- Where: round a fingertip, holding a small printed keeper on the nail. The keeper anchors the end of a flexible strip, which pulls it by about 2 N in a fist.
- Fingertips measure 40 to 55 mm round, most often 41 mm.
- Keeper, from the nail's surface: flanks 12.6 mm apart at the bottom, leaning inward by 22 degrees. Each carries a peg 1.7 mm up its slope, with a 2.4 mm stem 1.2 mm long and a 4 mm head.
- The loose end goes through a tunnel over the keeper. Its floor is 5.2 mm above the nail; it is 5.6 mm wide and 1.5 mm high.
- Fastening pull: 10 N.
- The finger pad should stay as free as possible for touch.
- Quantity: 300 a year.

A fingertip is small, so coarse steps would leave the strap either loose or painful. The holes are therefore only 3.5 mm apart. Ten of them serve the second peg: two tighten by up to 7 mm and seven let out by 24.5 mm, which covers 34 to 65 mm round. One more hole takes the first peg.

Silicone sheet, 1 mm thick, stretches over the 4 mm heads and is easy on skin. A laser cuts strap and holes together.

At 5 mm wide it covers little of the finger pad and passes the tunnel with 0.3 mm a side. Each 2 mm hole keeps 1.5 mm of silicone beside it. That section carries the 10 N pull at 10 / (3 × 1) = 3.3 MPa, and the strip's 2 N at 0.7 MPa.

CAD program (build123d, mm):

```python
"""Tip strap, as worn. The origin is on the fingertip's axis, 6.5 below the nail's surface; z points out of the nail."""

import math
from collections import namedtuple
from build123d import *

FLANK_X = 6.3
BROW_R = 1
PEG_UP = 1.7
STRAP_T, STRAP_HOLE, STRAP_END = 1, 2, 2.7  # a hole grips its peg
STRAP_LIFT, KNEE_R, TAIL_X, TAIL_R = 0.05, 4, -6, 9
Lacing = namedtuple("Lacing", "width floor lean pitch spare tight")
INNER = Lacing(5.5, 4.5, 30, 5, 5, 3)  # for another strap, not built here
TIP = Lacing(5, 5.2, 22, 3.5, 7, 2)  # lets out to 21 across the fingertip
Size = namedtuple("Size", "name ramp hump tunnel film lining shut")
LONG = Size("Long", 29, 25, 13, 28, 32, 14)
Arch = namedtuple("Arch", "out heading skew rise crown fall twist swerve", defaults=(0, 0))
Web = namedtuple("Web", "jaw fall hollow")
Tail = namedtuple("Tail", "droop length")
TIP_TAIL = Tail(20, 10)
Digit = namedtuple("Digit", "name knuckle splay dip roll links radii size button arch root web keeper tails nail")
MIDDLE = Digit("Middle", (-16.5, 97, -11.5), 1, 0, -1, (45, 25, 21), (8.5, 6.5), LONG, -13.5, Arch(8, 4, 0, 90, 8.5, 62), 15.5, Web(48, 85, 21), 83, (Tail(35, 14), TIP_TAIL), 7)


def polar(radius, angle):
    return Vector(radius, 0).rotate(Axis.Z, angle)


def belt(start, rounds, end):
    """Straights and arcs from start, anticlockwise round each (centre, radius), to end; clockwise where the radius is negative."""
    stops, runs = [(start, 0), *rounds, (end, 0)], []
    for (a, radius_a), (b, radius_b) in zip(stops, stops[1:]):
        out = (b - a).normalized().rotate(Axis.Z, -math.degrees(math.acos((radius_a - radius_b) / (b - a).length)))
        runs.append(Edge.make_line(a + out * radius_a, b + out * radius_b))
    edges = runs[:1]
    for before, run in zip(runs, runs[1:]):
        edges += [Edge.make_tangent_arc(before @ 1, before % 1, run @ 0), run]
    return edges


def wrapped(edges, width, thickness, y=0):
    """A flat strap laid along a line in x and z."""
    path = Plane.XZ.offset(-y) * Wire(edges)
    with BuildPart() as part:
        with BuildSketch(Plane(path @ 0, (0, 1, 0), path % 0)):
            Rectangle(width, thickness)
        sweep(path=path)
    return part.part


Strap = namedtuple("Strap", "line width holes hole_d")


def strap_layout(digit, tip):
    """From the peg on the thumb side round the digit to the other peg, and back through the tunnel."""
    lacing, radius, tail = (INNER, TIP)[tip], digit.radii[tip], digit.tails[tip]
    lift, up, out = STRAP_LIFT + STRAP_T / 2, polar(1, 90 + lacing.lean), polar(1, lacing.lean)
    edge = Vector(FLANK_X, radius)
    start, knee = edge + out * lift + up * (PEG_UP + STRAP_END), edge + out * (lift - KNEE_R)
    brow = edge - out * BROW_R + up * (lacing.floor - BROW_R + out.Y * BROW_R) / up.Y
    curl = Vector(TAIL_X, radius + lacing.floor + lift - TAIL_R)
    rounds = [(Vector(-knee.X, knee.Y), KNEE_R), (Vector(0, 0), radius + STRAP_T / 2), (knee, KNEE_R)]
    line = belt(Vector(-start.X, start.Y), [*rounds, (brow, BROW_R + lift), (curl, TAIL_R)], curl + polar(TAIL_R, 90 + tail.droop) + polar(tail.length, 180 + tail.droop))
    worn, length = sum(run.length for run in line[:2 * len(rounds)]) + PEG_UP, sum(run.length for run in line)
    spare = min(int((length - worn - STRAP_END) / lacing.pitch), lacing.spare)
    return Strap(line, lacing.width, [STRAP_END] + [worn + k * lacing.pitch for k in range(-lacing.tight, spare + 1)], STRAP_HOLE)


layout = strap_layout(MIDDLE, tip=True)

path = Plane.XZ * Wire(layout.line)
with BuildPart() as part:
    add(wrapped(layout.line, layout.width, STRAP_T))
    for along in layout.holes:
        share = along / path.length
        with Locations(Plane(path @ share, (0, 1, 0), (path % share).cross(Vector(0, 1, 0)))):
            Cylinder(layout.hole_d / 2, 2.4 * STRAP_T, mode=Mode.SUBTRACT)

result = part.part
```
